Background: each arm of a folding quadcopter is a 16 x 14 mm carbon tube. This block joins it to its pivot, between two plates with faces 11 mm above and below the tube's axis.

From the pivot, along the open arm:
- pivot: an upright 3.5 mm steel barrel at 0, with a spring pressing the plates on to the block with 170 N;
- tube end at 8 mm, with a 3.6 mm cross hole at 19.5 mm for a level 3.5 mm barrel and its screw;
- a fixed clip begins at 28 mm;
- fold stop: a screw head, 4.5 mm across and 2.5 high, stands on the lower plate 8.3 mm from the pivot, 64 degrees off the arm on the side away from the fold. The fold is 52.5 degrees.
- deck screw: a button head, 4.7 mm across and 1.4 high, hangs from the upper plate 12.4 mm from the pivot, 38 degrees off the arm on the same side as the stop.

Left and right arms fold opposite ways. Motor leads with 5 mm plugs must pass from tube to frame. Thrust is 7 N at 135 mm. Tubes must be replaceable. 8,000 a year.

The shape is too involved to machine 8,000 times, so it is moulded in PA6-GF30, which is stiff enough for the socket.

The tube sits 18 mm deep. Slits above and below let the cross screw squeeze the socket shut, so no glue is needed. Outside, the block is eight-sided, so that its slope passes under the deck screw's head, and ends at 26 mm, clear of the clip.

Two 8 mm bosses touch the plates. The 170 N gives them about 5 MPa, low enough for nylon to keep sliding. The flats lie 0.1 mm further in and take hard knocks. Thrust, 7 N at 135 mm, would put only 36 N on their ends; a knock at the motor puts about five times its own force there.

Behind the socket the block forks into two ears, so the leads can leave. A 6.5 mm hub joins the ears round the barrel and carries the spring's force. The passage narrows to 12.6 mm, which keeps the leads off the tube's cut edge.

Each ear has a curved track for the stop's head. With one above and one below, the block turned over serves the other hand.

CAD program (CadQuery, mm):

```python
"""Pivot block. An eight-sided, slit socket for the tube, with two ears on a hub for the pivot and the stop's track in each."""

import math
import cadquery as cq

ARM_ANGLE = 37.5  # an open arm, from the x axis
FOLD = 90 - ARM_ANGLE  # folded arms lie parallel
PLATE_GAP = 22
DRAFT = 1
BARREL_CORED = 3.7
TUBE_BORE = 14
TUBE_START = 8
ROOT_SCREW_U = 19.5
BLOCK_W, BLOCK_FLAT = 21, 10
BLOCK_H = PLATE_GAP - 0.2  # its flats pass a hard knock on to the plates, which spares the clip's jaws
BLOCK_START, BLOCK_END, EAR_R = 3, 26, 4.5
BOSS_D, BOSS_LEAD_IN = 8, 0.3  # the friction faces, which touch the plates
BLOCK_BORE, BLOCK_LEAD_IN = 16.05, 0.4  # at the socket's floor
SOCKET_SLIT, SLIT_FROM = 1.2, 5  # above and below, so that the root screw clamps the tube without glue
FORK_ROOT, FORK_GAP, FORK_R = 5, 13.4, 1.5
HUB_D = 6.5  # joins the ears round the barrel, and bears the disc spring's force; 5 mm bullet plugs pass on either side
HUB_WAIST = 3.58  # draft of its bore toward the middle, where the barrel bears
GUSSET_W, GUSSET_Z, GUSSET_DRAFT = 8.2, 4, 3  # under each ear, from the hub to the fork's root; the flanks slope, to leave the leads a blunt edge
PASSAGE_D, PASSAGE_FLARE = 12.6, 0.8  # keeps the motor leads off the tube's cut edge
PASSAGE_U = FORK_ROOT + PASSAGE_FLARE
STOP_HEAD_D, STOP_HEAD_H = 4.5, 2.5  # ISO 4762
STOP_R, STOP_ANGLE, STOP_PLAY = 8.3, -64, 0.3  # from the pivot and the open arm
HEEL_R, HEEL_FROM, HEEL_TO = 9.2, -158, -50  # stays clear of the plates' slots, the nearest of which begins 9.2 mm from the pivot


def flipped(points, sx=1, sy=1):
    return [(sx * x, sy * y) for x, y in points]


def with_left(half):
    """A right half, closed by its mirror image."""
    return half + [p for p in flipped(half, sx=-1)[::-1] if p[0]]


def with_front(half):
    """A half at +y, closed by its mirror image."""
    return half + [p for p in flipped(half, sy=-1)[::-1] if p[1]]


def rounded(corners, selector, radius):
    """A polygon with the selected corners rounded."""
    return cq.Sketch().polygon([*corners, corners[0]]).vertices(selector).fillet(radius)


def polar(radius, angle):
    return radius * math.cos(math.radians(angle)), radius * math.sin(math.radians(angle))


def socket_profile():
    """Half section of the block's socket from the pivot: wire passage, shoulder, drafted bore and lead-in."""
    lead = BLOCK_END - 2 * BLOCK_LEAD_IN
    mouth = BLOCK_BORE / 2 + (lead - TUBE_START) * math.tan(math.radians(DRAFT / 2))
    passage = [(TUBE_START, TUBE_BORE / 2 - 0.2), (PASSAGE_U, PASSAGE_D / 2), (0, PASSAGE_D / 2 - PASSAGE_U * math.tan(math.radians(DRAFT))), (0, 0)]
    return [(BLOCK_END, 0), (BLOCK_END, mouth + BLOCK_LEAD_IN), (lead, mouth), (TUBE_START, BLOCK_BORE / 2), *passage]


def gusset_profile(u):
    foot = GUSSET_W / 2 + u * math.tan(math.radians(GUSSET_DRAFT))
    return with_left(with_front([(foot + GUSSET_Z, 2 * GUSSET_Z), (foot, GUSSET_Z)]))


def fork_room(reach):
    """The drafted room between the block's ears and beside its gussets, as far back as reach, with the flared mouth of the wire passage."""
    opening = FORK_GAP / 2 + (FORK_ROOT + reach) * math.tan(math.radians(DRAFT))
    flare = (
        cq.Workplane("YZ", origin=(FORK_ROOT, 0, 0))
        .ellipse(PASSAGE_D / 2 + PASSAGE_FLARE, PASSAGE_D / 2)
        .workplane(offset=PASSAGE_FLARE)
        .circle(PASSAGE_D / 2)
        .loft()
    )
    gussets = (
        cq.Workplane("YZ")
        .polyline(gusset_profile(0)).close()
        .workplane(offset=PASSAGE_U)
        .polyline(gusset_profile(PASSAGE_U)).close()
        .loft()
    )
    outline = rounded(with_front([(FORK_ROOT, FORK_GAP / 2), (-reach, opening)]), ">X", FORK_R)
    return cq.Workplane("XZ").placeSketch(outline).extrude(BLOCK_W, both=True).union(flare).cut(gussets)


def heel_outline():
    """The sector beside each ear that holds the stop's track."""
    sector = (
        cq.Workplane("XY")
        .moveTo(*polar(HEEL_R, HEEL_FROM))
        .threePointArc(polar(HEEL_R, (HEEL_FROM + HEEL_TO) / 2), polar(HEEL_R, HEEL_TO))
        .lineTo(0, EAR_R - 1)
        .close()
    )
    return cq.Sketch().face(sector.val()).vertices("<X").fillet(1.5)


reach = BLOCK_W / 2 + BLOCK_FLAT / 2
track_end = STOP_ANGLE - FOLD + math.degrees(STOP_PLAY / STOP_R)
track_inner = STOP_R - STOP_HEAD_D / 2 - STOP_PLAY
track_outer = STOP_R + STOP_HEAD_D / 2 + STOP_PLAY

outline = rounded(with_front([(BLOCK_END, BLOCK_W / 2), (BLOCK_START, BLOCK_W / 2), (-EAR_R, EAR_R / 2)]), "<X", EAR_R)
heel = cq.Workplane("XY").placeSketch(heel_outline()).extrude(BLOCK_H / 2, taper=DRAFT)
boss = cq.Workplane("XY").circle(BOSS_D / 2).extrude(PLATE_GAP / 2)
track = (
    cq.Workplane("XY", origin=(0, 0, PLATE_GAP / 2))
    .moveTo(*polar(track_inner, track_end))
    .threePointArc(polar(track_inner, (track_end + STOP_ANGLE) / 2), polar(track_inner, STOP_ANGLE))
    .tangentArcPoint(polar(track_outer, STOP_ANGLE), relative=False)
    .threePointArc(polar(track_outer, (track_end + STOP_ANGLE) / 2), polar(track_outer, track_end))
    .tangentArcPoint(polar(track_inner, track_end), relative=False)
    .close()
    .extrude(-STOP_HEAD_H - STOP_PLAY)
)
slit = cq.Workplane("XY").center(BLOCK_END, 0).slot2D(2 * (BLOCK_END - SLIT_FROM), SOCKET_SLIT).extrude(PLATE_GAP / 2)
socket = cq.Workplane("XY").polyline(socket_profile()).close().revolve(360, (0, 0, 0), (1, 0, 0))
hub = cq.Workplane("XY").cylinder(BLOCK_H, HUB_D / 2)
hub_bore = (
    cq.Workplane("XZ")
    .polyline(with_front([(0, PLATE_GAP / 2), (BARREL_CORED / 2 + BOSS_LEAD_IN, PLATE_GAP / 2), (BARREL_CORED / 2, PLATE_GAP / 2 - BOSS_LEAD_IN),
                          (BARREL_CORED / 2, FORK_GAP / 2), (HUB_WAIST / 2, 0)]))
    .close()
    .revolve(360, (0, 0, 0), (0, 1, 0))
)
root_screw = cq.Workplane("XZ").center(ROOT_SCREW_U, 0).circle(BARREL_CORED / 2).extrude(BLOCK_W, both=True)

result = (
    cq.Workplane("XY")
    .placeSketch(outline)
    .extrude(BLOCK_H / 2, taper=DRAFT)
    .intersect(cq.Workplane("YZ").polygon(4, 2 * reach).extrude(BLOCK_END, both=True))
    .union(heel)
    .union(boss)
    .cut(track)
    .cut(slit)
    .mirror("XY", union=True)
    .cut(fork_room(2 * HEEL_R))
    .cut(socket)
    .union(hub)
    .cut(hub_bore)
    .cut(root_screw)
)
```
